Three of these cross axles go in each toy robot, 90,000 a year, and all must suit standard hubs for a 4.8 mm nominal cross with 1.8 mm ribs. Two carry the wheels: measured from the robot's centre plane, where the opposite axle ends, each holds a bush from 4 mm, runs dry in a 4.9 mm ABS hole from 8.9 to 15.1, and carries a pinion, a wheel with its middle at 33 and a bush ending at 37.5, with room out to 41. The third sits in a motor's socket and carries gears up to 39.3 mm from the socket's bottom; the wheels put up to 15 N across the axle, a held motor twists the third with up to 27 mN m, and a child pushes every hub on by hand.

The tail gears need 39.3 mm and the two wheel axles must not meet at the centre plane, so one length of 39.8 mm serves all three places.

I choose acetal because it slides dry on ABS. The cross is 4.75 mm over its ribs, which leaves 0.15 mm of play in the 4.9 mm hole.

The worst bending is at the outer edge of that hole: 15 N x 17.9 mm = 269 N mm. On a section modulus of about 6.8 mm³ that gives about 40 MPa, below acetal's yield of some 65.

It is injection moulded lying in the parting face with one rib along the pull, so it needs no slide and has no taper to spoil the grip of the hubs. The gate is at an end. Both ends are rounded by 0.7 mm to find their way into a hub, and the inner corners of the cross have 0.3 mm fillets.

CAD program (CadQuery, mm):

```python
"""Long axle."""

import cadquery as cq

PITCH = 8
AXLE_D = 4.75
AXLE_RIB = 1.8
LONG_AXLE = 39.8
AXLE_END = 0.7


def cross(d, rib, length):
    return (
        cq.Workplane("XY")
        .rect(d + 1, rib)
        .extrude(length)
        .union(cq.Workplane("XY").rect(rib, d + 1).extrude(length))
        .edges("|Z")
        .edges(cq.selectors.BoxSelector((-rib, -rib, 0), (rib, rib, length)))
        .fillet(0.3)
    )


length = LONG_AXLE

result = (
    cq.Workplane("XY")
    .circle(AXLE_D / 2)
    .extrude(length)
    .edges("%CIRCLE")
    .fillet(AXLE_END)
    .intersect(cross(PITCH, AXLE_RIB, length))
)
```
